- Carries the torch's turning drive along one cheek of a robot's hand, from a bevel wheel to a ring gear.
- Datum: the wrist's swing axis, x forward along this shaft.
- Bevel wheel: 8 mm bore with a flat 0.5 mm deep, x = 7 to 18.
- Bearings: 8 x 22 x 7 at x = 18 to 25; 17 x 26 x 5 at x = 118 to 123. A spring pushes the front one forward with 30 N, and the shaft must take that.
- Bore round the shaft: 18 mm up to x = 29, 21 mm from there to the front bearing, 30 mm from x = 123 to 125, 20 mm beyond that to x = 152.
- Ring gear: 96 teeth, module 0.8, 20°, x = 138 to 150, axis 45.6 mm away.
- Torque at the ring gear: 12 N m rated, 25 at peak.
- Grease; 400 a year.

The centre distance settles the teeth: 2 x 45.6 / 0.8 - 96 = 18. They are cut into the shaft itself, since a pinion of 16 mm leaves little room for a bore and key. I turn it from 42CrMo4, hob and harden the teeth, and grind the seats.

The pinion overhangs its bearing by 23.5 mm, so the shaft between the bearings must be stiff. At 19.5 mm, nearly filling the 21 mm bore, its bending adds 0.18 mrad to the pinion's tilt at rated torque; at 12 mm it would add seven times as much.

The front bearing goes on over the teeth, as 16 mm passes its 17 mm bore, and a circlip behind the teeth takes the spring's push. An 11 mm neck of 12.3 mm lets the hob run out, and adds about 0.2 mrad of tilt. There 693 N at peak, 18 mm away, gives 12,500 / 183 = 68 MPa in bending. The 8 mm end carries the whole torque, 25 x 18 / 96 = 4.7 N m, or about 47 MPa in shear. Both are low for this steel. The teeth are 14 mm long, 1 mm over at each end.

The part in FreeCAD (millimetres):

```python
"""A6 pinion shaft, along z from its rear end: z = 0 here is x = 7 from the wrist's swing axis."""

import math
import FreeCAD as App
import Part
from FreeCAD import Vector

BACKLASH = 0.03  # modules off the teeth of each spur gear; they are hardened, and not ground
SMALL_CIRCLIP_GROOVE, SMALL_CIRCLIP_WIDE = 16.2, 1.1
A6_MODULE = 0.8
A6_PINION = 18
A6_SLEEVE_START = 18
A6_SLEEVE_LENGTH = 105
A6_FRONT = (17, 26, 5)
A6_GEAR_AT = 138


def polar(radius, angle):
    return Vector(radius * math.cos(math.radians(angle)), radius * math.sin(math.radians(angle)), 0)


def turned(points):
    """Revolves corners (radius, height) about the z axis."""
    corners = [Vector(0, r, z) for r, z in points]
    profile = Part.Face(Part.makePolygon(corners + corners[:1]))
    return profile.revolve(Vector(0, 0, 0), Vector(0, 0, 1), 360)


def contour(steps, chamfer):
    """Corners (radius, z) of a stepped outside, with its projecting edges chamfered."""
    points, z = [], 0
    for k, (d, end) in enumerate(steps):
        for height, near, along in ((z, k - 1, 1), (end, k + 1, -1)):
            proud = (d - steps[near][0]) / 2 if 0 <= near < len(steps) else math.inf
            pair = [(d / 2 - chamfer, height), (d / 2, height + along * chamfer)][::along]
            points += pair if proud > 1.5 * chamfer else [(d / 2, height)]
        z = end
    return points


def spun(outside, chamfer, grooves):
    """The body of a turned piece."""
    body = turned(contour(outside, chamfer) + [(0, outside[-1][1]), (0, 0)])
    for d, start, wide in grooves:
        body = body.cut(turned([(d / 2, start), (d, start), (d, start + wide), (d / 2, start + wide)]))
    return body.removeSplitter()


def half_tooth(module, count, radius, backlash):
    """Half the angle that an involute tooth of 20 degrees takes at a radius, in degrees."""
    involute = lambda a: math.tan(a) - a
    pitch, pressure = module * count / 2, math.radians(20)
    base = pitch * math.cos(pressure)
    return math.degrees((math.pi * module / 2 - backlash) / (2 * pitch) + involute(pressure) - involute(math.acos(min(base / radius, 1))))


def hob(body, m, n, start, end):
    """Cuts spur teeth; one of them stands on +x."""
    radii = [m * (n / 2 + k) for k in (-1.25, max(-1, -0.03 * n), 0.1, 1.05)]
    edges = []
    for k in range(n):
        rise, fall, onward = ([polar(r, 360 * (k + i) / n + side * half_tooth(m, n, r, BACKLASH * m)) for r in radii]
                              for i, side in ((0, -1), (0, 1), (1, -1)))
        edges += [Part.LineSegment(rise[0], rise[1]).toShape(),
                  Part.Arc(rise[1], rise[2], rise[3]).toShape(),
                  Part.LineSegment(rise[3], fall[3]).toShape(),
                  Part.Arc(fall[3], fall[2], fall[1]).toShape(),
                  Part.LineSegment(fall[1], fall[0]).toShape(),
                  Part.LineSegment(fall[0], onward[0]).toShape()]
    gear = Part.Face(Part.Wire(edges)).extrude(Vector(0, 0, end - start))
    gear.translate(Vector(0, 0, start))
    gaps = Part.makeCylinder(radii[3] + m, end - start, Vector(0, 0, start)).cut(gear)
    return body.cut(gaps)


def tip(module, count):
    return module * (count + 2)


def flat(d, start, end):
    """A flat, 0.5 deep, on the +x side of a shaft."""
    return Part.makeBox(1, d + 8, end - start, Vector(d / 2 - 0.5, -(d + 8) / 2, start))


A6_SHAFT_START = 7
TEETH_START = A6_GEAR_AT - 1 - A6_SHAFT_START
TEETH_END = A6_GEAR_AT + 13 - A6_SHAFT_START
CIRCLIP_GROOVE = (SMALL_CIRCLIP_GROOVE, A6_SLEEVE_START + A6_SLEEVE_LENGTH - A6_SHAFT_START, SMALL_CIRCLIP_WIDE)

# the front bearing goes on over the teeth, and the hob runs out in the neck
piece = spun(
    [(8.005, 18),
     (11.5, 23),
     (19.5, CIRCLIP_GROOVE[1] - A6_FRONT[2]),
     (A6_FRONT[0] + 0.005, TEETH_START - 11),
     (tip(A6_MODULE, A6_PINION), TEETH_END)],
    chamfer=0.3,
    grooves=[CIRCLIP_GROOVE, (12.3, TEETH_START - 11, 11)])
piece = hob(piece, A6_MODULE, A6_PINION, TEETH_START, TEETH_END)
piece = piece.cut(flat(8, -5, 10.5))

result = piece
Part.show(result)
```
